- Job: joins a telescopic vacuum wand's two tubes and carries the lock between them.
- Datum: the outer tube's lower end, x = 0, on the axis; x runs up the wand.
- Outer tube: 35 mm. Two opposite lugs, 7 mm wide, stand out to 18.5 mm radius, with square faces at x = 35. One is on the lock's side.
- Inner tube: 32 mm, sliding, with a key groove. A 3 × 3 × 10 mm key on the lock's side, its top 17.9 mm off the axis, ends at x = 0.
- Lock button: 2.5 mm pivot pin at x = 7, 21.8 mm off the axis, on which the button floats 0.9 mm each way along the wand. Tooth 3.4 × 8 mm at x = −20. Spring, 5 mm inside, at x = 24.5.
- Parking: hangs in a floor slot 3.6 mm wide with a 13 mm entry; the floor is 2.5 mm thick.
- Loads: 100 N push or pull; about 20 N parked.
- 100,000 a year.

All the wand's force passes from the tooth through this sleeve to the outer tube. I mould it in ABS, parted along its axis, with a core from each end and side pins for the pivot holes.

A window close round the tooth backs it both ways. The wall there is about 3 mm, so 100 N gives 100 / (8 × 3) = 4.2 MPa. In push, an inner shoulder bears on the outer tube's end. In pull, two windows catch the lugs by about 0.55 mm each. The key's groove, 3.9 mm wide there, runs out through the window on the lock's side and leaves that lug 7 − 3.9 = 3.1 mm. Half the load on it gives 50 / (3.1 × 0.55) = 29 MPa, the highest pressure in the part; ABS yields at about 40 MPa. The lugs snap in, so no screw or glue is needed, and they also stop the sleeve turning.

The key drops into a groove that the outer tube's end then shuts. A boss holds the pin, and a stud centres the spring.

On one side stands a T-shaped rail, 12 mm wide on a 2.5 mm web. It leaves 2.9 mm behind its head for the 2.5 mm floor.

The part in CadQuery (millimetres):

```python
"""Lock sleeve. A barrel that tapers to the inner tube, with the parking rail close along its side.

The outer tube's lower end, the brief's x = 0, is at x = 425 here; the lock is on the +z side.
"""

from math import radians, tan
import cadquery as cq

DRAFT = 0.6
RAIL_WEB = 2.5
RAIL_HEAD = 12
INNER_D = 32
OUTER_D = 35
OUTER_START = 425
NOTCH_X = 405
GUIDE_L, GUIDE_T, GUIDE_Z = 10, 3, 14.9  # parallel key, DIN 6885 A
SLEEVE_X = (388, 470)
SLEEVE_R = 20.3
LOCK_X = 432
LOCK_Z = 21.8
LOCK_SPRING_X = 449.5
LUG_X = (455, 460)
LUG_HALF = 3.5


def slope(angle):
    return tan(radians(angle))


def bar(x0, x1, y0, y1, z0, z1, draft=DRAFT, r=0):
    """A rectangle at z0 drawn to z1, narrowing by the draft."""

    def section(less):
        s = cq.Sketch().rect(abs(x1 - x0) - 2 * less, abs(y1 - y0) - 2 * less)
        return s.vertices().fillet(r - less) if r else s

    end = section(abs(z1 - z0) * slope(draft)).moved(cq.Location(cq.Vector(0, 0, z1 - z0)))
    return (
        cq.Workplane("XY")
        .placeSketch(section(0), end)
        .loft(ruled=True)
        .translate(((x0 + x1) / 2, (y0 + y1) / 2, z0))
    )


def post(d, z0, z1, draft=DRAFT, x=0, y=0):
    """A circle at z0 drawn to z1, narrowing by the draft."""
    return cq.Workplane("XY", origin=(x, y, z0)).circle(d / 2).extrude(z1 - z0, taper=draft)


def sleeve_bores():
    # For the inner tube, and for the outer tube, whose end shuts the guide key in its groove
    (x0, x1), r, big, half = SLEEVE_X, INNER_D / 2 + 0.15, OUTER_D / 2 + 0.12, GUIDE_T / 2 + 0.05
    groove = bar(
        -GUIDE_Z - GUIDE_T - 0.1, -10, -half, half, OUTER_START - GUIDE_L - 0.05, x1, -0.5
    ).rotate((0, 0, 0), (0, 1, 0), 90)
    waist = OUTER_START - GUIDE_L - 2
    bore = (
        cq.Workplane("XY")
        .polyline([
            (x0, 0),
            (x0, r + (waist - x0) * slope(DRAFT)),
            (waist, r),
            (OUTER_START, r + 0.12),
            (OUTER_START, big),
            (x1, big + 0.42),
            (x1, 0),
        ])
        .close()
        .revolve(360, (0, 0, 0), (1, 0, 0))
    )
    return bore.union(groove)


(x0, x1), r = SLEEVE_X, SLEEVE_R
body = (
    cq.Workplane("XY")
    .moveTo(x0 + 0.6, 17.7)
    .threePointArc((LOCK_X, r), (x1 - 0.6, 19.6))
    .lineTo(x1, 19)
    .lineTo(x1, 0)
    .lineTo(x0, 0)
    .lineTo(x0, 17.2)
    .close()
    .revolve(360, (0, 0, 0), (1, 0, 0))
)

# pivot boss and spring seat
body = (
    body.union(bar(LOCK_X - 2.7, LOCK_X + 2.7, -8, 8, 14, LOCK_Z + 3))
    .union(post(8.4, 18, 21, x=LOCK_SPRING_X))
    .union(post(4.6, 21, 23.5, x=LOCK_SPRING_X))
)

# parking rail
body = body.union(bar(x0 + 10, x1 - 14, -r - 4, -17, -RAIL_WEB / 2, RAIL_WEB / 2, 0))
for z in (-RAIL_HEAD / 2, RAIL_HEAD / 2):
    body = body.union(bar(x0 + 2, x1 - 10, -r - 5.6, -r - 2.9, 0, z, 4, 1.2))

body = body.cut(sleeve_bores())

# lock pin holes
pin_hole = (
    cq.Workplane("XZ", origin=(LOCK_X, 0, LOCK_Z)).circle(2.45 / 2).extrude(11, taper=-0.5)
)
body = body.cut(pin_hole).cut(pin_hole.mirror("XZ"))

# the window backs the tooth, which then bears in shear
body = body.cut(bar(NOTCH_X - 2.2, NOTCH_X + 2.05, -4.5, 4.5, 12, 22, -DRAFT))

# the outer tube's lugs snap in here
for s in (-1, 1):
    body = body.cut(
        bar(LUG_X[0] - 0.5, LUG_X[1] + 0.05, -LUG_HALF - 0.05, LUG_HALF + 0.05, s * 16, s * 22, -DRAFT)
    )

result = body
```
